Under the lowest tray of a delivery robot, a cover hides the metal deck and sheds spilled drinks. It has to come off for service, and 1,000 are needed a year.

Positions are from the deck's centre, heights from the deck plate's top:
- The plate is 471 × 521 mm and 5 mm thick, with bowed sides and R77 corners. A sensor looks out below it, so nothing may hang lower than its underside.
- Two bars, 25 mm high, support the cover at ±80 across. They have M4 threads 110 mm fore and aft, for shoulder screws with 5.5 mm shoulders, 2.5 mm long.
- Two uprights, 198 × 25 mm, pass through, 236.5 mm fore and aft. The cover is lowered over them before they get the trays and a 280 mm wide head.
- Four M8 bolts at ±80, 45 mm ahead and 165 mm behind, and a hand-pulled plug 35 mm ahead, must be reachable from above.
- The tray's fixings begin 35 mm up.
- The base below is 500 × 550 mm.

A shallow lid about half a metre across suits thermoforming at 1,000 a year; an injection mould of that size would be a large tool for one simple shape. I form it in ABS with a 3 mm wall, 3° of draft and a 6 mm edge radius.

It is 480 × 530 mm, so it drops over the plate and stays inside the base's outline. Its skirt ends 4 mm below the plate's top, above the sensor's view. The top rests on the bars at 25 mm.

The openings are routed afterwards. Those for the uprights have 0.6 mm of clearance all round. Left open, these gaps would let part of a spill run through onto the deck, so each is closed with a 5 mm bead of neutral-cure silicone round the upright once the cover is on. The bead reaches 33 mm up, 2 mm short of the tray's fixings. It is an alkoxy grade, as it also touches the polycarbonate light strips in the uprights' edges, which oxime grades can craze. The cover comes off by itself only after the head, the trays and all else that stands out from the uprights, and the bead is cut then; for service below the deck, once the lowest tray is out, the four bolts and the plug free the whole top with the cover on it. Four 20 mm holes reach the bolts and an 80 mm hole lets a hand reach the plug; all five can take caps against spills.

A formed wall varies in thickness. Each screw therefore gets a 10 mm spot face, nominally 0.5 mm deep. Its depth is set from the underside, not from the top, so that it leaves the 2.5 mm that the shoulder needs.

CAD program (build123d, mm):

```python
"""Deck cover. z is the height above the floor, and the deck plate's top is at z = 244; the front is toward -y."""

from math import asin, cos, degrees, radians, sin, tan
from build123d import *

WIDTH = 500
LENGTH = 550
CORNER_R, CROWN = 92, 18
CORNER_X, CORNER_Y = WIDTH / 2 - CORNER_R - CROWN, LENGTH / 2 - CORNER_R - CROWN
COVER_SCREW_HOLE = 5.8
FORM_WALL, FORM_DRAFT = 3, 3
DECK_INSET, DECK_Z0, DECK_Z1, DECK_EDGE_R = 10, 240, 272, 6
SPOT_FACE_D, SPOT_FACE = 10, 0.5  # true seats for the deck cover's screws
HAND_HOLE, BOLT_ACCESS = 80, 20  # capped, under the lowest tray, over the deck's plug and its four bolts
UPRIGHT_W = 198
UPRIGHT_T = 25
UPRIGHT_R = 2.5
UPRIGHT_Y = 236.5
RAIL_X = 80
DECK_POST_Y, RAIL_SCREW_Y, DECK_COVER_Y = (-45, 165), (-210, -150, -90, 210), (-110, 110)
DECK_POSTS, RAIL_SCREWS, DECK_COVER_SCREWS = ([(s * RAIL_X, y) for s in (-1, 1) for y in ys] for ys in (DECK_POST_Y, RAIL_SCREW_Y, DECK_COVER_Y))
TRUNK_AT = (0, -35)


def plan_arcs():
    """The eight arcs of the plan, anticlockwise from the front: centre, radius, first angle, span."""
    end, side = ((CROWN**2 + c**2) / (2 * CROWN) for c in (CORNER_X, CORNER_Y))
    a, b = degrees(asin(CORNER_X / end)), degrees(asin(CORNER_Y / side))
    half = [((0, end - CORNER_Y - CROWN), end + CORNER_R, -90 - a, 2 * a), ((CORNER_X, -CORNER_Y), CORNER_R, -90 + a, 90 - a - b),
            ((CORNER_X + CROWN - side, 0), side + CORNER_R, -b, 2 * b), ((CORNER_X, CORNER_Y), CORNER_R, b, 90 - a - b)]
    return half + [((-x, -y), r, first + 180, span) for (x, y), r, first, span in half]


def plan(inset):
    with BuildSketch() as outline:
        with BuildLine():
            for centre, radius, first, span in plan_arcs():
                CenterArc(centre, radius - inset, first, span)
        make_face()
    return outline.sketch


def rounded(points):
    """A polygon of (x, y) corners; a third number rounds that corner."""
    with BuildSketch() as outline:
        with BuildLine():
            Polyline([p[:2] for p in points], close=True)
        make_face()
        for x, y, radius in (p for p in points if len(p) == 3):
            fillet(outline.vertices().sort_by_distance((x, y, 0))[0], radius)
    face = outline.sketch.face()
    return face if face.normal_at().Z > 0 else -face


def swept(profile, arcs):
    """A profile of (inset, z) carried along arcs of the plan."""
    with BuildPart() as band:
        for (x, y), radius, first, span in arcs:
            out = Vector(cos(radians(first)), sin(radians(first)))
            with BuildSketch(Plane(Vector(x, y) + out * radius, x_dir=-out, z_dir=Vector(-out.Y, out.X))):
                add(profile)
            revolve(axis=Axis((x, y, 0), (0, 0, 1)), revolution_arc=span)
    return band.part


def dome(edge):
    """A solid on the plan, whose edge runs up through the given (inset, z) points to a flat top."""
    middle, z0, z1 = CORNER_R - 20, edge[0][1], edge[-1][1]
    with BuildPart() as solid:
        add(swept(rounded([*edge, (middle, z1), (middle, z0)]), plan_arcs()))
        with BuildSketch(Plane.XY.offset(z0)):
            add(plan(middle))
        extrude(amount=z1 - z0)
    return solid.part


def formed_edge(inset, z0, z1, radius, wall, below):
    lean = tan(radians(FORM_DRAFT))
    return [(inset + wall - below * lean, z0 - below), (inset + wall + (z1 - wall - z0) * lean, z1 - wall, radius - wall)]


def deck_body(wall=0, below=0):
    return dome(formed_edge(DECK_INSET, DECK_Z0, DECK_Z1, DECK_EDGE_R, wall, below))


def deck_openings():
    with BuildSketch() as openings:
        with Locations((0, -UPRIGHT_Y), (0, UPRIGHT_Y)):
            RectangleRounded(UPRIGHT_W + 1.2, UPRIGHT_T + 1.2, UPRIGHT_R + 0.6)  # the gap is closed with a silicone bead once the cover is on
        for spots, d in ((DECK_POSTS, BOLT_ACCESS), ([TRUNK_AT], HAND_HOLE)):
            with Locations(spots):
                Circle(d / 2)
    return openings.sketch


with BuildPart() as cover:
    add(deck_body())
    add(deck_body(FORM_WALL, 1), mode=Mode.SUBTRACT)
    with BuildSketch(Plane.XY.offset(DECK_Z1)):
        add(deck_openings())
        with Locations(DECK_COVER_SCREWS):
            Circle(COVER_SCREW_HOLE / 2)
    extrude(amount=-2 * FORM_WALL, mode=Mode.SUBTRACT)
    with Locations([(x, y, DECK_Z1) for x, y in DECK_COVER_SCREWS]):
        Cylinder(SPOT_FACE_D / 2, 2 * SPOT_FACE, mode=Mode.SUBTRACT)

result = cover.part
```
